Under each motor of a six-rotor drone, something must hold the motor's mount to the arm tube from below. Please design that lower piece.

Origin: where the motor's axis crosses the tube's. x runs outward along the tube, z up.
- Tube: carbon, 25 mm outside, 1 mm wall, ending at x 27. In its underside are 5 mm holes at x -5 and 7.
- The upper mount meets you at z = 0.
- Four M4 motor screws at x ±12, y ±17 pass through 6 mm steel sleeves, 28.7 mm long (33.7 mm with a nozzle holder), which start at z 14.5.
- Washers, or on two arms a flat nozzle holder, bear on your underside at z -14.5 before tightening.
- On two arms a lamp ring fills the space inboard of x -36.

Peak lift is 88 N and peak motor torque 2.3 N·m. The motor must not roll round the tube. Spray and sun all season. 6,000 a year.

Lift pulls the screws up, and they press this piece against the tube's underside; so it is a saddle with four strong points. I mould it in glass-filled nylon.

It is a cup 53 mm across with 2.4 mm walls, open toward the tube. Four pillars surround the sleeves with about 2 mm of plastic, and two 2.4 mm ribs tie them together across the tube. A half sleeve runs inboard to x -36 and lengthens the grip against the motor's torque.

The rim stops 0.2 mm short of the tube's middle, so the joint never closes before the tube is gripped. The steel sleeves are 0.3 mm shorter than the 29 mm across the two halves as they first lie on the tube, with the gap between them still open. The screws squeeze the tube by that much, then tighten on steel, and the plastic can't creep under their preload.

Two pegs, 4.9 mm thick, reach 2 mm into the tube's holes and stop the motor from rolling. Walls, pillars and ribs all draft toward the opening, so the mould needs no slides.

CAD program (CadQuery, mm):

```python
"""Mount cover, drawn upside down: here z points down from the tube's middle. Turn it half round about x to fit it."""

import math
import cadquery as cq

DRAFT = 1
SLOPE = math.tan(math.radians(DRAFT))
SPLIT = 0.2  # each half of a clamp stands this far from the middle, and grips as the screws draw it shut
LIMITER_D = 6
TUBE_D = 25
MOUNT_D, MOUNT_H, MOUNT_WALL, MOUNT_SLEEVE = 53, 14.5, 2.4, -36
MOTOR_HOLES = (24, 34)
TUBE_PEG_D = 5
TUBE_PEGS_X = (-5, 7)
Z = cq.Vector(0, 0, 1)
SIDES = (1, -1)


def rod(d, at, along, length, draft):
    """A round boss or hole of diameter d at its start; it narrows by the draft on its way."""
    tip = d / 2 - length * math.tan(math.radians(draft))
    return cq.Workplane(obj=cq.Solid.makeCone(d / 2, tip, length, cq.Vector(*at), along))


def turned(*corners):
    """Revolves corners (r, z) about an upright axis."""
    return cq.Workplane("YZ").polyline(corners).close().revolve(360, (0, 0, 0), (0, 1, 0))


MOTOR_SCREWS = [(sx * MOTOR_HOLES[0] / 2, sy * MOTOR_HOLES[1] / 2) for sx in SIDES for sy in SIDES]


def mount_skin():
    sleeve = cq.Workplane("YZ", origin=(MOUNT_SLEEVE, 0, 0)).circle(MOUNT_H - 0.2).extrude(17)
    drafted = (
        cq.Workplane("XY", origin=(MOUNT_SLEEVE / 2, 0, SPLIT))
        .rect(-MOUNT_SLEEVE, 40)
        .extrude(MOUNT_H, taper=DRAFT)
    )
    cup = (
        turned((0, SPLIT), (MOUNT_D / 2, SPLIT), (MOUNT_D / 2 - SLOPE * MOUNT_H, MOUNT_H), (0, MOUNT_H))
        .edges(">Z")
        .fillet(1.5)
    )
    return sleeve.intersect(drafted).union(cup)


def mount_half():
    """One half of the tube clamp: a ribbed cup with four screw pillars."""
    inside, roof = MOUNT_D / 2 - MOUNT_WALL, MOUNT_H - MOUNT_WALL
    room = turned((0, 0), (inside, 0), (inside - SLOPE * roof, roof), (0, roof))
    for x, y in MOTOR_SCREWS:
        room = room.cut(rod(LIMITER_D + 4.4, (x, y, roof), -Z, roof, DRAFT))
    ribs = (
        cq.Workplane(cq.Plane((0, 0, roof), (1, 0, 0), (0, 0, -1)))
        .pushPoints([(MOTOR_HOLES[0] / 2 * side, 0) for side in SIDES])
        .rect(2.4, MOTOR_HOLES[1])
        .extrude(roof, taper=DRAFT)
    )
    room = room.cut(ribs)

    tube = cq.Workplane("YZ", origin=(-MOUNT_D, 0, 0)).circle(TUBE_D / 2).extrude(2 * MOUNT_D)
    half = mount_skin().cut(room).cut(tube)
    for x, y in MOTOR_SCREWS:
        half = half.cut(rod(LIMITER_D + 0.4, (x, y, 0), Z, MOUNT_H, 0.6))
    for x in TUBE_PEGS_X:  # they keep the motor upright on the tube
        half = half.union(rod(TUBE_PEG_D - 0.1, (x, 0, TUBE_D / 2 + 0.5), -Z, 2.5, 2))
    return half


result = mount_half()
```
